A mower's cutting arm swings on a vertical 25 mm shaft. The housing holds that shaft's bearings and carries the drive above them. The datum is the top of an 8 mm floor plate, which has a 60.3 mm hole and four M5 clearance holes on a 74 mm circle. Two 6205 bearings (52 x 15 mm) sit with their undersides at -4 and 51 mm. A clutch 50 mm across turns between 72 and 122 mm. The gearmotor's flange, 86 mm across with a 55.9 mm pilot and four M5 screws on 74 mm, rests at 128 mm. An M12 x 1 angle sensor points radially at a 40 mm ring magnet at 31 mm, its tip 22 mm from the axis. A dragged arm can load the lower bearing with about 3.8 kN; the clutch slips at 45 N m. 40 a year.

Everything here is round and shares one axis, so the housing is turned from 6061 bar, 86 mm across like the motor's flange. A 60 mm spigot, 6 mm long, centres it in the floor plate.

The lower bearing's seat is bored from below and the upper one's from above, each against a shoulder of the 46 mm bore between them. The lower seat sees 3800 / (52 x 15) = 5 MPa, which aluminium carries easily. Above the bearings the bore opens to 56 mm, which clears the clutch by 3 mm all round and takes the motor's pilot.

Both ends have four blind M5 threads on the 74 mm circle. At 45 N m each screw sees 45 / 0.037 / 4 = 304 N. The sensor's thread lies in line with one column of these screws, but at 31 mm it passes well above the lower threads, which end near 12 mm.

CAD program (build123d, mm):

```python
"""Swing housing."""

import math
from collections import namedtuple
from build123d import *

B6205 = (25, 52, 15)
PRESS = 0.01
SWING_HOUSING_D, SWING_HOUSING_L, SWING_PCD, SWING_SPIGOT = 86, 128, 74, 60
SWING_BEARINGS = (-4, 51)
SWING_SENSOR_Z = 31
SWING_SENSOR_TURN = 225  # degrees from +x; the sensor's outer end stands in a free corner beside the housing, clear of the actuator that lifts the arm
PITCH = {3: 0.5, 4: 0.7, 5: 0.8, 6: 1, 8: 1.25, 10: 1.5, 12: 1.75, 16: 2}
LEAD_IN = 0.4
REAM_ROOM = 1
UP = (0, 0, 1)
DOWN = (0, 0, -1)
ON_FLOOR = (Align.CENTER, Align.CENTER, Align.MIN)
Holes = namedtuple("Holes", "spots along d depth kind blind pitch", defaults=("drill", False, None))


def polar(r, angle):
    return r * math.cos(math.radians(angle)), r * math.sin(math.radians(angle))


def circle_of(pcd, count, start=0):
    return [polar(pcd / 2, start + 360 * k / count) for k in range(count)]


def at_height(spots, z):
    return [(x, y, z) for x, y in spots]


def outline(*corners):
    """A face through (x, y) corners; a third number rounds that corner."""
    spots, ends = [Vector(c[0], c[1]) for c in corners], []
    for k, corner in enumerate(corners):
        here, r = spots[k], corner[2] if len(corner) > 2 else 0
        back, on = (spots[k - 1] - here).normalized(), (spots[(k + 1) % len(spots)] - here).normalized()
        half = math.radians(back.get_angle(on)) / 2
        ends.append((here + back * (r / math.tan(half)), here + (back + on).normalized() * (r / math.sin(half) - r), here + on * (r / math.tan(half))) if r else (here, None, here))
    edges = [Edge.make_three_point_arc(*e) for e in ends if e[1] is not None]
    edges += [Edge.make_line(a[2], b[0]) for a, b in zip(ends, ends[1:] + ends[:1]) if (a[2] - b[0]).length > 1e-6]
    face = Face(Wire.combine(edges)[0])
    return face if face.normal_at().Z > 0 else -face


def half_section(*corners):
    """The half section of a turned piece through (diameter, z) corners; a third number chamfers that corner."""
    spots, out = [Vector(c[0] / 2, c[1]) for c in corners], []
    for k, corner in enumerate(corners):
        ways = [(spots[j % len(spots)] - spots[k]).normalized() for j in (k - 1, k + 1)]
        out += [spots[k] + way * corner[2] for way in ways] if len(corner) > 2 else [spots[k]]
    return Plane.XZ * outline(*[(p.X, p.Y) for p in out])


def drill(*sets):
    """Cuts sets of holes in the piece being built. Blind threads and reamed holes keep some pilot hole under them."""
    for h in sets:
        with Locations(*[Plane(spot, z_dir=h.along) for spot in h.spots]):
            Cylinder(h.d / 2, h.depth, align=ON_FLOOR, mode=Mode.SUBTRACT)
            if h.blind and h.kind == "tap":
                Cylinder((h.d - PITCH[h.d]) / 2, h.depth + 3 * PITCH[h.d], align=ON_FLOOR, mode=Mode.SUBTRACT)
            if h.blind and h.kind == "ream":
                Cylinder(round(h.d - 0.2, 1) / 2, h.depth + REAM_ROOM, align=ON_FLOOR, mode=Mode.SUBTRACT)
            if h.kind == "ream":
                Cone(h.d / 2 + LEAD_IN, h.d / 2, LEAD_IN, align=ON_FLOOR, mode=Mode.SUBTRACT)


SWING_HOUSING_HOLES = [
    Holes(at_height(circle_of(SWING_PCD, 4, 45), 0), UP, 5, 10, "tap", True),
    Holes(at_height(circle_of(SWING_PCD, 4, 45), SWING_HOUSING_L), DOWN, 5, 10, "tap", True),
    Holes([(*polar(SWING_HOUSING_D / 2, SWING_SENSOR_TURN), SWING_SENSOR_Z)], (*polar(-1, SWING_SENSOR_TURN), 0), 12, 21, "tap", False, 1),
]

low, high, seat = SWING_BEARINGS[0] + B6205[2], SWING_BEARINGS[1], B6205[1] - PRESS
with BuildPart() as part:
    revolve(half_section((seat, -6, 0.6), (SWING_SPIGOT, -6, 0.6), (SWING_SPIGOT, 0), (SWING_HOUSING_D, 0, 0.5), (SWING_HOUSING_D, SWING_HOUSING_L, 0.5), (56, SWING_HOUSING_L, 0.8),
                         (56, high + 19), (seat, high + 17), (seat, high), (46, high), (46, low), (seat, low)), Axis.Z)
    drill(*SWING_HOUSING_HOLES)

result = part.part
```
